- Leads a removable code-strip carrier across the inside of an instrument housing, in front of which optical sensors travel.
- Carrier: steel, 1.5 mm thick and 19 mm high, pushed in from the right. On its front face lies a strip 13 mm high and 0.6 mm thick, which must stay visible over its whole length.
- Supports: facing pockets in the two side walls, 4.4 mm wide and 22.6 mm high, with floors 318 mm apart.
- Sensors pass 1.5 mm in front of the strip and reach 7.3 mm above and below its centre.
- At the right end the carrier has a sprung catch on its upper edge that needs to move over the last 5 mm.
- Hand force about 10 N. 150 a year.

The carrier needs support at both edges while the strip stays open to the sensors. One strip of 1 mm DC01 does this with an open hem along each edge, laser-cut, bent and blackened.

The hems leave a 2.2 mm gap for the 1.5 mm carrier and 20.2 mm of inside height for its 19 mm. Between the front lips is a 14 mm window, so the 13 mm strip slides through untouched. The outside is 4.2 x 22.2 mm, which fits the pockets with little play. The lips stand 0.75 mm clear of the passing sensors.

At 317.6 mm long, the guide has 0.2 mm at each end between the pocket floors. The side walls trap it, so it needs no screws. At the right end the upper hem is cut away for 7 mm, which frees the catch.

The model, in build123d:

```python
"""Strip guide. Two open hems lead the carrier from side wall to side wall, clear of the sensors.
It is drawn lying on its front: +x is right, -y is up, -z is the front. x = 0 is midway between the inner faces of the side walls, whose pockets are 3 deep on the left and 11 on the right."""

from build123d import *

HALF_SPAN = 152
SHEET = 1
POCKET_DEPTH = 11
WALL_X = HALF_SPAN + POCKET_DEPTH
TRACK_FLAT, TRACK_GAP, TRACK_LIP, TRACK_SEAT, TRACK_NOTCH, TRACK_PLAY = 18, 2.2, 2, 3, (7, 1), 0.2  # the carrier's guide


def span(x, y, mode=Mode.ADD):
    """A rectangle from x[0] to x[1] and from y[0] to y[1], in the open sketch."""
    with Locations((sum(x) / 2, sum(y) / 2)):
        Rectangle(abs(x[1] - x[0]), abs(y[1] - y[0]), mode=mode)


TRACK_X = (-HALF_SPAN - TRACK_SEAT + TRACK_PLAY, WALL_X - TRACK_PLAY)

lip = TRACK_FLAT / 2 - TRACK_LIP
with BuildPart() as guide:
    with BuildSketch(Plane.YZ.offset(TRACK_X[0])):
        SlotCenterToCenter(TRACK_FLAT, TRACK_GAP + 2 * SHEET)
        SlotCenterToCenter(TRACK_FLAT, TRACK_GAP, mode=Mode.SUBTRACT)
        span((-lip, lip), (-TRACK_GAP - SHEET, 0), Mode.SUBTRACT)
    extrude(amount=TRACK_X[1] - TRACK_X[0])
    with BuildSketch(Plane.YZ.offset(TRACK_X[1])):
        span((-TRACK_FLAT, TRACK_NOTCH[1] - TRACK_FLAT / 2), (0, TRACK_GAP + SHEET))
        span((-TRACK_FLAT, 0), (-TRACK_GAP - SHEET, 0))
    extrude(amount=-TRACK_NOTCH[0], mode=Mode.SUBTRACT)

result = guide.part
```
